Four thin vanes hold a telescope's small mirror in the middle of its tube. Each ends in an M4 stud that comes out through the tube's wall, and this part pulls it tight from outside.

- The tube is 160 mm across, painted steel, with a 4.5 mm hole for the stud.
- The stud stands 8 mm out of the wall at first, and up to 11 mm when drawn fully out.
- Turned by fingers, to tension the vanes and to centre the mirror; pull up to 100 N.
- It stays in sight on the finished telescope, in dew.
- 12,000 a year.

Fingers set the size. For 100 N an M4 thread needs about 0.2 x 100 N x 4 mm = 0.08 Nm, which is 16 N at the rim of a 10 mm nut. A common M4 hexagon nut is 7 mm across and too low to hold.

It is 9 mm long, so it covers the stud when first fitted and gives the fingers a grip. The thread goes right through: as the stud is drawn out, its tip passes the nut's face by up to 2 mm, where a closed cap would stop it short. The 10 mm face also covers the 4.5 mm hole in the tube.

I turn it from brass bar, which cuts and taps cleanly, and knurl the outside. The outer edge is chamfered 0.6 mm. Chrome plating suits a part in plain view and keeps the dew off the brass.

The model, in CadQuery:

```python
"""Spider nut."""

import cadquery as cq

NUT_D = 10
NUT_L = 9

result = (
    cq.Workplane("XY")
    .circle(NUT_D / 2)
    .extrude(NUT_L)
    .faces(">Z")
    .edges()
    .chamfer(0.6)
    .faces(">Z")
    .workplane(origin=(0, 0, NUT_L))
    .hole(4)
)
```
